Two of a robot's axes are driven by a pinion on a rack, and each needs this plate between gearbox and machine. The gearbox has a 60 mm pilot, 3 mm high, four M6 threads on a 70 mm circle and a 25 mm shaft shoulder. The machine side is a flat 19 mm aluminium plate with a 66 mm opening, through which the pinion passes.

The pinion is module 2 with 30 teeth. Its teeth sit about 53 mm from the gearbox face and push with up to 1,100 N along the rack, plus 400 N away from it. Fitters must be able to set the tooth play and then lock it. 800 a year.

Setting tooth play means moving the whole gearbox towards the rack, so the plate slides and the gearbox stays centred on it. Four slots at 104 x 56 mm allow 1 mm either way. M6 screws at about 9 kN each, with a friction of 0.15, hold 5.4 kN against a tooth force of 1.17 kN.

The gearbox screws sit right at the edge of the 66 mm opening, where their heads would foul the machine's plate. They are counterbored 6.5 mm deep, so the face stays flat. That sets the thickness at 12.7 mm, with 6.2 mm left under the heads.

I mill it from 6061-T6, 130 x 86 mm. The 60.04 mm pilot bore is 3.5 mm deep, and a 32 mm hole clears the shaft shoulder.

The part in FreeCAD (millimetres):

```python
"""Gearbox plate."""

import math
import FreeCAD as App
import Part
from FreeCAD import Vector

PLATE_HALF = 12.7
CLEAR = {3: 3.4, 4: 4.5, 5: 5.5, 6: 6.6, 8: 9, 10: 11}
COUNTERBORE = {5: (9.5, 5.5), 6: (11, 6.5), 8: (15, 8.5)}
LEAD_IN = 0.5
UP = Vector(0, 0, 1)
DOWN = Vector(0, 0, -1)
DRIVE_80_PILOT, DRIVE_80_CIRCLE, DRIVE_80_SCREW = 60, 70, 6
PILOT_DEPTH = 3.5
GEAR_PLATE_L, GEAR_PLATE_W, GEAR_PLATE_SLOTS = 130, 86, (104, 56)


def level(z, points):
    return [Vector(x, y, z) for x, y in points]


def grid(length, width, x=0, y=0):
    return [(x + i * length / 2, y + j * width / 2) for i in (-1, 1) for j in (-1, 1)]


def square_on(circle):
    return grid(circle / math.sqrt(2), circle / math.sqrt(2))


def drill(shape, places, d, depth, way=UP):
    """Holes into a face whose outward normal is `way`."""
    return shape.cut([Part.makeCylinder(d / 2, depth, p, -way) for p in places])


def counterbore(shape, places, screw, depth):
    shape = drill(shape, places, CLEAR[screw], depth)
    return drill(shape, places, *COUNTERBORE[screw])


def bore(shape, places, d, depth, way=UP):
    """A seat with a lead-in."""
    shape = drill(shape, places, d, depth, way)
    return shape.cut([
        Part.makeCone(d / 2 + LEAD_IN, d / 2 - LEAD_IN, 2 * LEAD_IN, p, -way)
        for p in places
    ])


def slab(length, width, thickness, radius):
    box = Part.makeBox(length, width, thickness, Vector(-length / 2, -width / 2, 0))
    corners = [e for e in box.Edges if abs(e.CenterOfMass.z - thickness / 2) < 1e-6]
    return box.makeFillet(radius, corners)


def slot(place, separation, d, depth):
    a, r = separation / 2, d / 2
    outline = Part.Wire([
        Part.LineSegment(Vector(-a, -r, 0), Vector(a, -r, 0)).toShape(),
        Part.Arc(Vector(a, -r, 0), Vector(a + r, 0, 0), Vector(a, r, 0)).toShape(),
        Part.LineSegment(Vector(a, r, 0), Vector(-a, r, 0)).toShape(),
        Part.Arc(Vector(-a, r, 0), Vector(-a - r, 0, 0), Vector(-a, -r, 0)).toShape(),
    ])
    return Part.Face(outline).extrude(Vector(0, 0, depth)).translated(place)


def make_gearbox_plate():
    """Its slots set the mesh of pinion and rack."""
    plate = slab(GEAR_PLATE_L, GEAR_PLATE_W, PLATE_HALF, 10)
    plate = bore(plate, level(0, [(0, 0)]), DRIVE_80_PILOT + 0.04, PILOT_DEPTH, DOWN)
    plate = drill(plate, level(PLATE_HALF, [(0, 0)]), 32, PLATE_HALF)
    plate = counterbore(plate, level(PLATE_HALF, square_on(DRIVE_80_CIRCLE)), DRIVE_80_SCREW, PLATE_HALF)
    plate = plate.cut([slot(p, 2, CLEAR[6], PLATE_HALF) for p in level(0, grid(*GEAR_PLATE_SLOTS))])
    return plate.removeSplitter()


result = make_gearbox_plate()
Part.show(result)
```
